A robot's gripper hangs on this part and turns endlessly with it, while ten thin wires pass through its middle. Measured back from its tool face, which follows ISO 9409-1-40-4-M6, the fixed nose begins at 40 mm, a 28 mm seal lies at 40 to 44, two 25 × 37 × 7 mm bearings at 45 to 52 and 75 to 82, a gear with its hub at 82 to 93, and a soft 12 mm sleeve that drives a slip ring at 90 to 97. The load is 7 kg, 292 mm ahead of the tool face, plus a 2.5 kg gripper centred 80 mm ahead, with 20 N m of torque from the gear; water must not creep in along the wires, and the yearly need is 100.

Bending is worst at the front bearing: 7 × 9.81 × 0.34 + 2.5 × 9.81 × 0.13 = 26.5 N m. The tube there is 25 mm outside and 18 inside, which gives 24 MPa. Light 7075-T6 is ample, and this weight sits at the arm's far end. Bare, it is too soft for the seal, though: grit under the lip would score the 28 mm land and let water past. That land is therefore hard anodised, 0.03 mm thick, and polished. Half of the layer grows outward, which adds 0.03 mm to the diameter, so the land is turned to 27.97 mm. The flange's back and rim, which stand in the rain, get the same layer. All the rest is masked, since the layer would also tighten bearing seats, hexagon, threads and dowel hole.

Diameters step down from the flange to the rear, so seal, bearings and gear all go on from one end. A 19 mm hexagon takes the gear's 20 N m without a key, which would cut into the wall. Behind it a groove holds a circlip, and the gear's hub bears on the rear bearing, so a pull on the hand ends in that bearing.

The bore is 12 mm at the rear to grip the slip ring's sleeve, widens to 18 inside the rear bearing, and is 25 at the tool face for the standard's pilot. An M5 port in the flange's side lets sealant in around the wires.

It is turned; hexagon, four M6 threads and dowel hole follow, then the anodising, and the land's polish last. The flange clears the nose by 1 mm.

The part in CadQuery (millimetres):

```python
"""Roll spindle, along z: the tool face is at z = 200, the rear end at z = 103."""

import math
import cadquery as cq

ROLL_GEAR_X = 107
ROLL_HEXES = (7, 19)
NOSE_END = 160
ROLL_BEARING_XS = (118, 148)
ROLL_HEX_END = ROLL_BEARING_XS[0] + 0.5  # inside the rear bearing, clear of the gear
FLANGE_D, FLANGE_PCD, FLANGE_DOWEL_DEPTH, FLANGE_X = 50, 40, 9, 200  # ISO 9409-1-40-4-M6
SPINDLE_PORT_X = 176  # the wires in the spindle are potted through this port
SLIP = 0.04
TIGHT = 0.01
PIN_HOLE = {2: 1.99, 3: 2.99, 4: 3.98, 5: 4.98, 6: 5.98}  # reamed under size where nothing else keeps an m6 pin in


def turned(start, outside, inside, edge=0.4):
    """A stepped body about z. Each step is (diameter, z at which it ends); outer corners are chamfered, except beside edges of 0.8 or less."""
    def side(steps):
        levels = [start] + [z for _, z in steps]
        return [(d / 2, z) for (d, _), span in zip(steps, zip(levels, levels[1:])) for z in span]

    corners = [cq.Vector(*p) for p in side(outside) + side(inside)[::-1]]
    points = []
    for before, at, after in zip(corners[-1:] + corners, corners, corners[1:] + corners[:1]):
        shortest = min((at - before).Length, (after - at).Length)
        size = min(edge, 0.4 * shortest)
        outer = shortest > 0.8 and (at - before).cross(after - at).z > 0
        points += [at + (p - at).normalized() * size for p in (before, after)] if outer else [at]
    return cq.Workplane("XZ").polyline([(p.x, p.y) for p in points]).close().revolve(360, (0, 0, 0), (0, 1, 0))


# The seal runs on the 28 land, which is turned to 27.97, hard anodised 0.03 thick and polished.
spindle = turned(
    103,
    [(18 - SLIP, ROLL_GEAR_X - 1.3), (17, ROLL_GEAR_X), (21.6, ROLL_HEX_END), (25 + TIGHT, ROLL_BEARING_XS[1] + 7),
     (28, NOSE_END + 1), (FLANGE_D + 2, 182), (FLANGE_D, FLANGE_X)],
    [(12, 123), (18, NOSE_END + 6), (25, FLANGE_X)],
)
bore = cq.Workplane("XY", origin=(0, 0, 122)).circle(18 / 2).extrude(NOSE_END - 122)
around_hex = (
    cq.Workplane("XY", origin=(0, 0, ROLL_GEAR_X))
    .circle(25 / 2)
    .polygon(6, (ROLL_HEXES[1] - SLIP) / math.cos(math.pi / 6))
    .extrude(ROLL_HEX_END - ROLL_GEAR_X)
)
port = cq.Workplane("XZ", origin=(0, 0, SPINDLE_PORT_X)).circle(5 / 2).extrude(-FLANGE_D)
spindle = spindle.cut(bore).cut(around_hex).cut(port)

spindle = (
    spindle.faces(">Z").workplane(origin=(0, 0, FLANGE_X))
    .polarArray(FLANGE_PCD / 2, 45, 360, 4)
    .hole(6, 15)
    .pushPoints([(FLANGE_PCD / 2, 0)])
    .hole(PIN_HOLE[6], FLANGE_DOWEL_DEPTH)
)

result = spindle
```
